A firefighting robot keeps itself cool with 60 L/min of water at 7 bar (16 at proof), which this line brings from a compression fitting for 15 mm tube to a welded tee at the nose. With the fitting's seat as datum (x right, y forward, z up), the tee's socket ends at (47.5, 952, -52) and points forward, 3.8 degrees down, and two nozzles branch off upward at y = 225 and 656. A 60 mm water main lies alongside at x = 47.5, z = -33, and turns up out of the way by y = 385; two walls at y = 275 and 435 leave openings from x = -12 to 83 below z = 11.7; the deck lies at z = -37, falls away from y = 565, and needs 4 mm under the line for a foot. Heat and dirty water are constant; 40 a year.

One bent tube replaces a string of elbows, each of them a joint that could leak over hot electronics. It is 15 x 1.5 mm in 304 stainless, to suit the fitting and to weld to the tee. In its 12 mm bore 60 L/min runs at 8.8 m/s, and 16 bar stresses the wall with only 6.4 MPa. The tube runs straight beside the water main until that has turned up. There two bends of 34 degrees bring it to the middle and down to 4 mm above the deck, and a third, of 3.8 degrees, follows the deck's fall. All have a 40 mm radius, so one bending tool serves. The straight before the first bend passes the first wall with 4 mm above it. Two 10 mm holes are drilled in the top for the nozzles' stubs.

The model, in CadQuery:

```python
"""Spray pipe, in the robot's coordinates: the fitting's seat, the brief's datum, lies at (-47.5, 375, 623.3)."""

import math
import cadquery as cq

DECK_Z = 586
DECK_DROP = 24
DECK_EDGE = [(292, -174), (482, 330), (482, 800), (292, 1298)]  # the right half
DECK_SLOPES = [60, 110, 110, 358, 110, 110, 60, 104]  # how wide each sloping edge is, from the right rear one round
PIPE_Z = 590
SPRAY_D, SPRAY_WALL, SPRAY_BEND, SPRAY_LIFT = 15, 1.5, 40, 4  # the tube, its bends' radius, and the feet that it lies on
TAP_Y = 354
TAP_R = 58
TAP_ANGLE = 145
TAP_SEAT = 21
JOG_YS = (770, 850)
SPRAY_YS = (600, 1030)
TEE_Y = 1338
TEE_SEAT = 12
STUB_SPIGOT = 10


def polar(r, angle, centre=(0, 0)):
    return centre[0] + r * math.cos(math.radians(angle)), centre[1] + r * math.sin(math.radians(angle))


def bent_tube(points):
    """The spray's tube along straight runs, with a bend at each corner."""
    path = cq.Wire.makePolygon(points).fillet(SPRAY_BEND)
    return (
        cq.Workplane(cq.Plane(points[0], normal=points[1] - points[0]))
        .circle(SPRAY_D / 2)
        .circle(SPRAY_D / 2 - SPRAY_WALL)
        .sweep(path)
    )


def on_nose(x, y):
    """The upper face of the deck's nose, over x, y: its own x to the right."""
    rise = DECK_DROP / DECK_SLOPES[3]
    z = DECK_Z - DECK_DROP + rise * (DECK_EDGE[3][1] - y)
    return cq.Plane((x, y, z), xDir=(1, 0, 0), normal=(0, rise, 1))


def spray_tee():
    """The middle of the tee: its y runs down the deck's nose."""
    on = on_nose(0, TEE_Y)
    return cq.Plane(on.origin + on.zDir * (SPRAY_LIFT + SPRAY_D / 2), xDir=on.xDir, normal=on.zDir)


def spray_line():
    """From the fitting along the water main, over to the middle, and down the deck's nose to the tee."""
    (x, z), low, tee = polar(TAP_R, TAP_ANGLE, (0, PIPE_Z)), DECK_Z + SPRAY_LIFT + SPRAY_D / 2, spray_tee()
    brow = tee.origin + tee.yDir * ((low - tee.origin.z) / tee.yDir.z)
    return [
        cq.Vector(x, TAP_Y + TAP_SEAT, z),
        cq.Vector(x, JOG_YS[0], z),
        cq.Vector(0, JOG_YS[1], low),
        brow,
        tee.origin - tee.yDir * TEE_SEAT,
    ]


def spray_taps():
    """The pipe's two branches: one behind the two walls, one ahead of them."""
    start, tee = spray_line()[0], spray_tee()
    return [
        cq.Plane((start.x, SPRAY_YS[0], start.z)),
        cq.Plane(tee.origin + tee.yDir * (SPRAY_YS[1] - TEE_Y), xDir=tee.xDir, normal=tee.zDir),
    ]


pipe = bent_tube(spray_line())
for on in spray_taps():
    pipe = pipe.cut(cq.Workplane(on).circle(STUB_SPIGOT / 2).extrude(SPRAY_D))

result = pipe
```
